This part sits on top of a spindle in a painting machine and carries the four arms under a tray of parts, in the thick of the spray. Heights are from the spindle's shoulder.

- The spindle's shoulder is 25 mm in diameter. The end above it is 20 mm in diameter and 43 mm high, with a 6 mm key 28 mm long, centred at 21.5 mm. An M8 screw and a 26 mm washer hold this part down.
- Four arms, 15 mm square and 90° apart, lie on top at 45 mm. Each has M5 screws at 24 and 38 mm from the axis.
- The bearing housing below is 54 mm in diameter, and its top is 5.2 mm under the shoulder. Paint must not run into it.
- A fixed cover lies 21 mm under the shoulder.
- The tray is earthed through its arms, this part and the spindle.
- Load: 10 kg of parts, 27 N m of tipping, 36 N m of peak torque, 100 rpm.
- 240 needed yearly.

Keeping paint out of the bearing needs a roof with a skirt, and the arms need a broad seat, so one turned piece does both. It is 90 mm in diameter, which leaves 4.5 mm of metal outside the outer M5 threads.

The skirt hangs 15 mm below the shoulder, with a 60 mm inside diameter. It laps the housing by 9.8 mm with 3 mm of air all round, so it sheds paint without rubbing, and stays 6 mm above the cover.

The top stands 2 mm above the spindle's end, so that the washer clamps the cap and not the spindle. The bore has a broached 6 mm keyway. Its corners reach 0.15 mm past the washer's edge, and its lower end opens beside the shoulder, so paint could creep down an open keyway to the bearing. The 9.5 mm of keyway above the key is therefore filled with silicone-free polyurethane sealant once the cap is on the spindle. The sealant is wiped flush before the washer goes on, so that the washer still clamps on metal, and it is renewed whenever the cap has been off. At peak torque the key presses with 3,600 N on 22 x 2.5 mm, or 65 MPa, which 6061-T6 bears. In aluminium the cap weighs 0.9 kg. The eight M5 threads are 12 mm deep, 2.4 diameters, to suit the softer metal. It is anodised, except on the top and on the face that meets the shoulder: these are masked and stay bare, since anodising insulates and the tray is earthed through them.

CAD program (CadQuery, mm):

```python
"""Spindle cap. The spindle's shoulder is at z = 82, and z points up."""

import cadquery as cq

PITCH = {3: 0.5, 4: 0.7, 5: 0.8, 6: 1, 8: 1.25, 16: 2}  # ISO metric coarse
KEY_DEPTH = {4: (2.5, 1.8), 5: (3, 2.3), 6: (3.5, 2.8), 14: (5.5, 3.8)}  # DIN 6885, by width: in the shaft, in the hub
LEAD_IN = 0.5
SPINDLE_SHOULDER = 82
CAP_D = 90
CAP_BORE = 20
CAP_Z = (67, 127)
CARRIER_HOLES = (24, 38)


def blind_tap(size, depth):
    """The thread to depth, its core three pitches deeper, and the drill's point."""
    core, floor = size - PITCH[size], depth + 3 * PITCH[size]
    return (
        cq.Workplane("XZ")
        .polyline([
            (0, 0),
            (size / 2, 0),
            (size / 2, -depth),
            (core / 2, -depth),
            (core / 2, -floor),
            (0, -floor - 0.3 * core),
        ])
        .close()
        .revolve(360, (0, 0), (0, 1))
        .val()
    )


SPINDLE_KEY_WIDTH = 6

cap = (
    cq.Workplane("XY", origin=(0, 0, CAP_Z[0]))
    .circle(CAP_D / 2)
    .extrude(CAP_Z[1] - CAP_Z[0])
    .edges("%CIRCLE")
    .chamfer(LEAD_IN)
)
recess = cq.Workplane("XY", origin=(0, 0, CAP_Z[0])).circle(60 / 2).extrude(SPINDLE_SHOULDER - CAP_Z[0])
bore = cq.Workplane("XY", origin=(0, 0, CAP_Z[0])).circle(CAP_BORE / 2).extrude(CAP_Z[1] - CAP_Z[0])

# A lead-in at each mouth of the bore
cap = cap.cut(recess).cut(bore).edges(cq.selectors.RadiusNthSelector(0)).chamfer(LEAD_IN)

keyway = cq.Workplane("XY", origin=(0, 0, SPINDLE_SHOULDER)).box(
    CAP_BORE / 2 + KEY_DEPTH[SPINDLE_KEY_WIDTH][1],
    SPINDLE_KEY_WIDTH,
    CAP_Z[1] - SPINDLE_SHOULDER,
    centered=(False, True, False),
)
cap = cap.cut(keyway)  # filled with sealant above the key when the cap is fitted

tap = blind_tap(5, 12)
for r in CARRIER_HOLES:
    taps = (
        cq.Workplane("XY", origin=(0, 0, CAP_Z[1]))
        .polarArray(r, 0, 360, 4)
        .eachpoint(lambda loc: tap.moved(loc), useLocalCoordinates=True)
    )
    cap = cap.cut(taps)

result = cap
```
